This is the body of a robot's right hand. It carries four fingers, a thumb and the five servos that pull their wires.

Datum: the mouth of the wrist's cuff, on the hand's centre line. "Out" is towards the thumb.

- Cuff: 39 mm bore for the first 10 mm, then widening to about 43; its floor is 76 mm up. Four 2.2 mm tapping screws enter 5 mm up. Above the floor is a 16 mm bore that may give support. Under the floor hang four M3 screw heads, 5.7 mm across and 1.65 mm high, on a 30 mm circle.
- The servos' lead comes down that bore to a moulded splitter, 12 mm across and 12 mm long, with a lead to each servo.
- Knuckle axes, all 3 mm behind centre: index 27 out and 96 down, middle 9 and 103, ring -9 and 96, little -27 and 89.
- Thumb joint: 24 out, 37 to the palm's side, 56 down.
- Each finger root is a fork with 7.6 mm between its faces, on a 2.5 mm pin.
- Servos: 23 x 12 x 22 mm; each pulls its wire with up to 67 N.
- Three lines enter at each knuckle: the servo's wire in a 2 mm tube (the liner), a 0.5 mm link wire that bends the next joint, and a 1.5 mm elastic cord that straightens the finger. The wires are crimped and the cord is knotted from the back.
- A cover closes the back from 16 to 73 mm down, with two 2.2 mm tapping screws.
- A visitor pulls with 50 N. 100 a year.

Five servos don't fit beside the wires in a slim palm, so they go up into the cuff. I make palm and servo rack as one piece, so each wire's pull closes within one body. Printing gives such a form without tools; it is sintered PA12, painted silver.

The rack has two posts and a bridge, with servos every 12.5 mm. At stall the wires pull with 5 × 67 = 335 N. So a 15.5 mm nose on the bridge reaches 10 mm into the 16 mm bore, and the rack is held at both ends. A spigot with crush ribs fills the cuff's mouth without play. The ribs measure 39.2 mm across in the 39 mm bore, 0.1 mm proud of it on each side; at 38.94 mm they would stay 0.03 mm short of it and crush nothing.

The palm is hollow, with 2.2 mm walls, and open at the back for work on the wires.

Each joint has a round tongue, 7 mm wide, which leaves 0.3 mm to each face of the fork. Sintered wire holes come out tight and caked, so they are drilled afterwards. Pockets behind the knuckles keep the holes there about 8 mm long.

CAD program (build123d, mm):

```python
"""Palm right.

The origin lies on the hand's centre line, 238 above the cuff's mouth; z points up into the cuff, x out to the thumb, and the palm's side faces +y.
The left hand is drawn first, with its palm's side toward -y, and then mirrored."""

import math
from bisect import bisect
from collections import namedtuple
from functools import cache
from itertools import accumulate
from build123d import *

PALM_ROWS = [(-338, 36, -7, 13, 4, 0), (-318, 37, -10, 14, 3.6, 0), (-295, 35, -14, 15, 3, 0), (-273, 28, -16, 15, 2.5, 0),
             (-257, 20, -16, 15, 2.1, 0), (-247, 17, -16, 16, 2, 0), (-234, 18, -18, 18, 2, 0)]
COVER_WALL = 2
GLUE = 0.03  # thickness of a bond, and the gap where a curved shell bears
PLAY = 0.2  # round a printed spigot, between its crush ribs
CRUSH = 0.1  # by which the ribs stand proud of the bore
Servo = namedtuple("Servo", "nose length width height horn_d horn_pcd thread holes ears plug sockets")
MICRO = Servo(6, 23, 12, 22, 4.8, 0, 2, [(-8.5, 0), (19.5, 0)], (4.5, 5.5, 7), "Small", [Plane((5.5, 0, -22), x_dir=(1, 0, 0), z_dir=(0, 0, -1))])
WRIST_Z = -157
CUFF_END = -238
CUFF_D = (47, 43)
CUFF_SCREWS_Z = -233
WRIST_FLANGE = (-158, -152)
WRIST_BORE = 16
CUFF_FLOOR = 4
FINGERS = {"index": (27, -334), "middle": (9, -341), "ring": (-9, -334), "little": (-27, -327)}
KNUCKLE_Y, THUMB_ROOT, THUMB_JOINT = 3, (6, -4, -256), (24, -37, -294)
TONGUE_W = 7
TONGUE_R = 5.2
JOINT_GAP = 7.8
FINGER_PIN = 2.5
PALM_WALL, PALM_FLOOR, PALM_COVER_Y, PALM_COVER_Z, PALM_SCREWS = 2.2, -314, 6, (-311, -254), [(1, -274), (2, -302)]
TENDON_D = 0.5
TENDON_X = 4.8
LINK_X = 2.4
ELASTIC_D = 1.5
ELASTIC_Y = 5.2
LINER_WAY = 2.2
CORD_WAY = 1.9
LINK_WAY = 1.2
CORD_WAY_Y = 5.5
LINK_WAY_Y = 5.9
WAY_LENGTH = 8
EYES, EYE_RUN = [(14.7, 9.3), (12.8, 11.6), (9.9, 12)], (-4.5, -5.5, -18)  # where the liners begin, and their run
STATION_Z, STATION_PITCH, RACK_Y = -171.5, 12.5, 2.5  # the finger servos in the cuff
RACK_D, RACK_DEPTH, NOSE_D, NOSE_TOP = 37.8, (-13, 7), WRIST_BORE - 0.5, -150
SPLITTER_D = 12
SPLITTER_Z = (-158, -146)
NOSE_SLOT = 9
CUT = Mode.SUBTRACT
X, Y, Z = Vector(1, 0, 0), Vector(0, 1, 0), Vector(0, 0, 1)
SIDES = (1, -1)


class Skin:
    """A smooth surface about z through rows (z, half width, front y, back y, fullness, lobes), widest at y = mid.

    With draft, its flanks narrow by that share from there to the front and to the back."""

    def __init__(self, rows, mid=None, draft=0):
        self.rows, self.mid, self.draft = rows, mid, draft
        steps = [math.hypot(b[0] - a[0], max(abs(v - u) for u, v in zip(a[1:4], b[1:4]))) for a, b in zip(rows, rows[1:])]
        self.knots = [0, *accumulate(steps)]
        self.bends = [self.curvatures(column, steps) for column in zip(*rows)]

    @staticmethod
    def curvatures(values, h):
        """Second derivatives of the natural cubic spline through the values."""
        m = [0.0] * len(values)
        for _ in range(40):
            for i in range(1, len(h)):
                kink = (values[i + 1] - values[i]) / h[i] - (values[i] - values[i - 1]) / h[i - 1]
                m[i] = (6 * kink - h[i - 1] * m[i - 1] - h[i] * m[i + 1]) / (2 * (h[i - 1] + h[i]))
        return m

    def row(self, s):
        k = min(max(bisect(self.knots, s) - 1, 0), len(self.rows) - 2)
        h = self.knots[k + 1] - self.knots[k]
        t = (s - self.knots[k]) / h
        return [(1 - t) * a + t * b - t * (1 - t) * ((2 - t) * m[k] + (1 + t) * m[k + 1]) * h * h / 6
                for a, b, m in zip(self.rows[k], self.rows[k + 1], self.bends)]

    def outer(self, s, angle):
        z, half, front, back, full, lobes = self.row(s)
        mid = (front + back) / 2 if self.mid is None else self.mid
        across, ahead = math.sin(math.radians(angle)), math.cos(math.radians(angle))
        r = (abs(across) ** full + abs(ahead) ** full) ** (-1 / full)
        r *= 1 - lobes * math.cos(math.radians(3 * angle)) - lobes ** 2 * math.cos(math.radians(6 * angle))
        depth = front - mid if ahead > 0 else mid - back
        return half * r * across * (1 - self.draft * r * abs(ahead)), mid + depth * r * ahead, z

    def inward(self, s, angle, inset):
        p = self.outer(s, angle)
        if not inset:
            return p
        u = [b - a for a, b in zip(self.outer(s, angle - 0.5), self.outer(s, angle + 0.5))]
        v = [b - a for a, b in zip(self.outer(s - 0.5, angle), self.outer(s + 0.5, angle))]
        n = (u[1] * v[2] - u[2] * v[1], u[2] * v[0] - u[0] * v[2], u[0] * v[1] - u[1] * v[0])
        return tuple(a - inset * b / math.hypot(*n) for a, b in zip(p, n))

    def run_to(self, z, angle=0, inset=0):
        low, high = -8, self.knots[-1] + 8
        for _ in range(22):
            s = (low + high) / 2
            low, high = (s, high) if self.inward(s, angle, inset)[2] < z else (low, s)
        return s

    def point(self, z, angle, inset=0):
        """The point at height z, at an angle from the front toward +x, inset under the surface."""
        return Vector(*self.inward(self.run_to(z, angle, inset), angle, inset)[:2], z)

    def plane(self, z, angle, inset=0):
        """The tangent plane there: x level, z outward."""
        p = self.point(z, angle, inset)
        across = self.point(z, angle + 1, inset) - self.point(z, angle - 1, inset)
        return Plane(p, x_dir=across, z_dir=across.cross(self.point(z + 1, angle, inset) - self.point(z - 1, angle, inset)))

    def arc(self, z, inset, side):
        points = [self.point(z, 90 * side + 10 * k, inset) for k in range(19)]
        for end in (0, -1):
            points[end] = Vector(points[end].X, self.mid, z)
        run, lean = (points[1] - points[0]).length, self.draft * points[0].X / abs(points[9].Y - self.mid)
        return Edge.make_spline(points, [Vector(-lean, way * side) * run for way in SIDES], parameters=list(range(19)), scale=False)

    def outline(self, z, inset=0, side=0, past=0):
        """The level section: all round, or its front (side -1) or back (1) half, which reaches past the parting."""
        if not side and self.draft:
            return Wire([self.arc(z, inset, half) for half in SIDES])
        if not side:
            return Wire([Edge.make_spline([self.point(z, 180 + 10 * k, inset) for k in range(36)], periodic=True, parameters=list(range(37)))])
        arc = self.arc(z, inset, side)
        corners = [arc @ 1, *([arc @ 1 - Y * side * past, arc @ 0 - Y * side * past] if past else []), arc @ 0]
        return Wire([arc, *(Edge.make_line(a, b) for a, b in zip(corners, corners[1:]))])

    @cache
    def solid(self, z0, z1, inset=0, side=0, past=0, step=22):
        s0, s1 = self.run_to(z0), self.run_to(z1)
        count = max(round((s1 - s0) / step), 3)
        levels = [z0, *(self.row(s0 + (s1 - s0) * k / count)[0] for k in range(1, count)), z1]
        return Solid.make_loft([self.outline(z, inset, side, past) for z in levels])


PALM = Skin(PALM_ROWS)


def polar(radius, angle):
    return radius * math.cos(math.radians(angle)), radius * math.sin(math.radians(angle))


def both_sides(half):
    """An outline that is symmetric about its first coordinate, from its right half."""
    return [*half, *[(-p[0], *p[1:]) for p in half[::-1] if p[0]]]


def outline(corners):
    """A face in the XY plane from corners (u, v) or (u, v, radius)."""
    face = Face(Wire.make_polygon([c[:2] for c in corners]))
    for c in corners:
        if len(c) > 2:
            face = face.fillet_2d(c[2], [min(face.vertices(), key=lambda v: math.hypot(v.X - c[0], v.Y - c[1]))])
    return face


def rectangle(u0, u1, v0, v1, r=0):
    return [(u, v, r) if r else (u, v) for u, v in ((u0, v0), (u1, v0), (u1, v1), (u0, v1))]


def extruded(shape, axis, start, end):
    """A face or its corners, drawn in (y, z), (x, z) or (x, y), extruded along X, Y or Z from start to end."""
    plane = Plane.YZ.offset(start) if axis == X else Plane.XZ.offset(-start) if axis == Y else Plane.XY.offset(start)
    return Solid.extrude(plane * (outline(shape) if isinstance(shape, list) else shape), axis * (end - start))


def prism(shape, axis, start, end, mode=Mode.ADD):
    add(extruded(shape, axis, start, end), mode=mode)


def block(x0, x1, y0, y1, z0, z1, mode=Mode.ADD, r=0):
    prism(rectangle(x0, x1, y0, y1, r), Z, z0, z1, mode)


def spot(axis, u, v, w):
    """The point at w along an axis, and at (u, v) across it."""
    return Vector(w, u, v) if axis == X else Vector(u, w, v) if axis == Y else Vector(u, v, w)


def rods(d, axis, start, end, places=((0, 0),), mode=Mode.ADD):
    add([Solid.make_cylinder(d / 2, abs(end - start), Plane(spot(axis, u, v, min(start, end)), z_dir=axis)) for u, v in places], mode=mode)


def holes(d, axis, start, end, places=((0, 0),)):
    rods(d, axis, start, end, places, CUT)


def drilled(d, planes, outside, inside):
    """Holes square to a curved face, each at the origin of one of its tangent planes."""
    add([Solid.make_cylinder(d / 2, outside + inside, plane.offset(-inside)) for plane in planes], mode=CUT)


def revolved(profile, plane=Plane.XY, mode=Mode.ADD):
    """Revolves a closed profile of (radius, height) about the normal of a plane."""
    add(plane * Solid.revolve(Plane.XZ * outline(profile), 360, Axis.Z), mode=mode)


def stepped(steps, chamfer=0.5):
    """The outside of a turned piece, rising in z, from steps (diameter, from, to); both ends are chamfered."""
    line = [(d / 2, z) for d, z0, z1 in steps for z in (z0, z1)]
    (r0, z0), (r1, z1) = line[0], line[-1]
    return [(r0 - chamfer, z0), (r0, z0 + chamfer), *line[1:-1], (r1, z1 - chamfer), (r1 - chamfer, z1)]


def turned(line):
    revolved([(0, line[0][1]), *line, (0, line[-1][1])])


def spigot(body):
    """A spigot along z with play all round, and four crush ribs that stand proud of its bore; body gives its solid at an inset."""
    add(body(PLAY))
    add(body(-CRUSH) & extruded(both_sides([(2.5, -50), (2.5, -2.5), (50, -2.5), (50, 2.5), (2.5, 2.5), (2.5, 50)]), Z, -400, 0))


def tangent(solid, start, way):
    """The tangent plane where a ray first meets a skin; its z points back at the ray."""
    point, normal = min(solid.find_intersection_points(Axis(start, way)), key=lambda hit: (hit[0] - Vector(start)).length)
    return Plane(point, z_dir=normal if normal.dot(way) < 0 else -normal)


def mirrored(piece, plane=Plane.XZ):
    with BuildPart() as twin:
        add(piece.mirror(plane))
    return twin.part


PILOT = {2.2: 1.7, 2.9: 2.3, 3.5: 2.7}  # for tapping screws


def cuff_radius(z):
    return (CUFF_D[0] + (CUFF_D[1] - CUFF_D[0]) * (z - WRIST_Z) / (CUFF_END - WRIST_Z)) / 2


def cuff_screw_planes():
    r, z = cuff_radius(CUFF_SCREWS_Z), CUFF_SCREWS_Z
    return [Plane((*polar(r, angle), z), z_dir=(*polar(WRIST_Z - CUFF_END, angle), (CUFF_D[1] - CUFF_D[0]) / 2)) for angle in (0, 90, 180, 270)]


WRIST_TOP, CUFF_BORE = CUFF_END + 10, CUFF_D[1] - 2 * COVER_WALL
STATIONS = {name: (2 * (k % 2) - 1, STATION_Z - k * STATION_PITCH) for k, name in enumerate(("index", "little", "middle", "ring", "thumb"))}
SERVO_SHIFT = MICRO.length / 2 - MICRO.nose
RACK_TOP = STATION_Z + MICRO.width / 2 + 0.3
THUMB_WAY = (Vector(THUMB_JOINT) - Vector(THUMB_ROOT)).normalized()
THUMB = Plane(THUMB_JOINT, x_dir=Z.cross(THUMB_WAY) * -1, z_dir=-THUMB_WAY)
KNUCKLES = {name: Plane((x, KNUCKLE_Y, z)) for name, (x, z) in FINGERS.items()} | {"thumb": THUMB}
LEVER_R = TONGUE_R + TENDON_D / 2


def liner_eye(name):
    """Both ends of a liner's way through the wrist."""
    way, z = STATIONS[name]
    x, y = EYES[math.ceil((STATION_Z - z) / STATION_PITCH / 2)]
    return Vector(-way * x, y, WRIST_TOP), Vector(-way * (x + EYE_RUN[0]), y + EYE_RUN[1], WRIST_TOP + EYE_RUN[2])


def wire_ways(ways):
    """Each is (drill, where it goes in, where it ends). Sintering leaves them under size and caked, so all are drilled out."""
    add([Solid.make_cylinder((d - 0.02) / 2, (end - start).length, Plane(start, z_dir=end - start)) for d, start, end in ways], mode=CUT)


def palm_ways():
    """Three from each knuckle into its pocket, and a liner's through the wrist."""
    knuckle = ((LINER_WAY, TENDON_X, -LEVER_R), (CORD_WAY, 0, CORD_WAY_Y), (LINK_WAY, LINK_X, LINK_WAY_Y))
    ways = [(d, *(plane.from_local_coords((x, y, JOINT_GAP + z)) for z in (-0.2, WAY_LENGTH + 0.2))) for plane in KNUCKLES.values() for d, x, y in knuckle]
    return ways + [(LINER_WAY, top + (top - bottom) / 30, bottom) for top, bottom in map(liner_eye, KNUCKLES)]


def tongue(plane):
    """The round tongue of a finger joint at a plane's origin: a link wire winds on it, and the elastic cord runs in its groove."""
    for r, x0, x1 in ((TONGUE_R, -TONGUE_W / 2, -1), (ELASTIC_Y - ELASTIC_D / 2, -1, 1), (TONGUE_R, 1, TONGUE_W / 2)):
        add(plane * extruded(rectangle(-r, r, 0, JOINT_GAP + 1), X, x0, x1))
        add(plane * Solid.make_cylinder(r, x1 - x0, Plane.YZ.offset(x0)))
    add(plane * Solid.make_cylinder(FINGER_PIN / 2 + 0.1, TONGUE_W, Plane.YZ.offset(-TONGUE_W / 2)), mode=CUT)


def palm_body(inset=0):
    return PALM.solid(PALM_FLOOR, CUFF_END - 6, inset, step=9) if inset else PALM.solid(-336, CUFF_END + 1, step=9)


def palm_cover_field(gap):
    return extruded(rectangle(-45, 45, PALM_COVER_Z[0] + gap, PALM_COVER_Z[1] - gap), Y, PALM_COVER_Y + gap, 30)


@cache
def palm_screw_planes():
    return [tangent(palm_body(), (x, 40, z), -Y) for x, z in PALM_SCREWS]


def servo_rack():
    """Two deep posts and a bridge, whose nose bears in the bore above the cuff's floor: the tendons pull on a frame that is held at both ends"""
    half, ears, (back, front), bridge = MICRO.length / 2 + 0.3, MICRO.length / 2 + MICRO.ears[0] + 0.5, RACK_DEPTH, WRIST_FLANGE[0] - CUFF_FLOOR - 0.3
    with BuildPart(mode=Mode.PRIVATE) as rack:
        turned(stepped([(RACK_D, WRIST_TOP - 2, bridge)], 0.8))
        block(-RACK_D, RACK_D, back, front, WRIST_TOP - 2, bridge, Mode.INTERSECT)
        prism(both_sides([(half, back), (half, RACK_Y), (ears, RACK_Y), (ears, front)]), Z, WRIST_TOP - 2, RACK_TOP, CUT)
        block(-RACK_D, RACK_D, back, -front, RACK_TOP, bridge, CUT)  # clears the screw heads under the cuff's floor
        turned(stepped([(NOSE_D, bridge - 1, NOSE_TOP)], 0.8))
        holes(SPLITTER_D, Z, SPLITTER_Z[0], NOSE_TOP)
        block(-NOSE_SLOT / 2, NOSE_SLOT / 2, back, 0, RACK_TOP, NOSE_TOP, CUT)  # for the splitter's leads
        holes(PILOT[2.2], Y, RACK_Y - 6, RACK_Y, [(x - SERVO_SHIFT, z) for x, _ in MICRO.holes for _, z in STATIONS.values()])
    add(rack.part)


KNUCKLE_POCKET = [(-2.5, -7.2, 1), (6.4, -7.2, 1), (6.4, -2), (3.8, 7.2, 1), (-2.5, 7.2, 1)]


def knuckle_pockets():
    """They lead from the hollow down to the knuckles and the thumb, and leave a short wall for the wires' ways; crimps and knots lie on their floors."""
    floor, section = JOINT_GAP + WAY_LENGTH, outline(KNUCKLE_POCKET)
    for x, z in FINGERS.values():
        if z + floor < PALM_FLOOR:
            prism(Pos(x, KNUCKLE_Y) * section, Z, z + floor, PALM_FLOOR + 1, CUT)
    add(Solid.make_loft([THUMB * Pos(0, y, z) * section.outer_wire() for y, z in ((0, floor), (0, floor + 2), (-7, 46))], ruled=True), mode=CUT)


@cache
def make_palm_left():
    """Hollow and open at the back, with the thumb's ball, the wrist's collar, and the rack for five servos that reaches into the cuff."""
    r = CUFF_BORE / 2
    ball = [THUMB * Pos(0, y, z) * Wire([Edge.make_ellipse(a, b, Plane.XY)]) for z, y, a, b in
            ((JOINT_GAP, 0, 10, 9.5), (18, -3, 11.5, 12.5), (32, -6, 13, 16), (50, -3, 8, 9))]
    with BuildPart() as palm:
        add(palm_body())
        add(Solid.make_loft(ball))
        turned([(15, CUFF_END - 7), (r + 1, CUFF_END - 2.5), (r + 1, CUFF_END)])
        spigot(lambda inset: Solid.make_cylinder(r - inset, WRIST_TOP - CUFF_END, Plane.XY.offset(CUFF_END)))
        add(palm_body(PALM_WALL), mode=CUT)
        add(palm_cover_field(0), mode=CUT)
        knuckle_pockets()
        for plane in palm_screw_planes():
            add(Solid.make_cylinder(3, 40, plane.offset(-40 - PALM_WALL - GLUE)) & palm_body(PALM_WALL / 2))
        drilled(PILOT[2.2], palm_screw_planes(), 0, 10)
        servo_rack()
        for x, z in FINGERS.values():
            block(x - 9 - 3 * (x < -20), x + 9 + 3 * (x > 20), -30, 30, -350, z + JOINT_GAP, CUT)
        for plane in KNUCKLES.values():
            tongue(plane)
        wire_ways(palm_ways())
        drilled(PILOT[2.2], cuff_screw_planes(), 0, 11)
    return palm.part


@cache
def make_palm_right():
    return mirrored(make_palm_left())


result = make_palm_right()
```
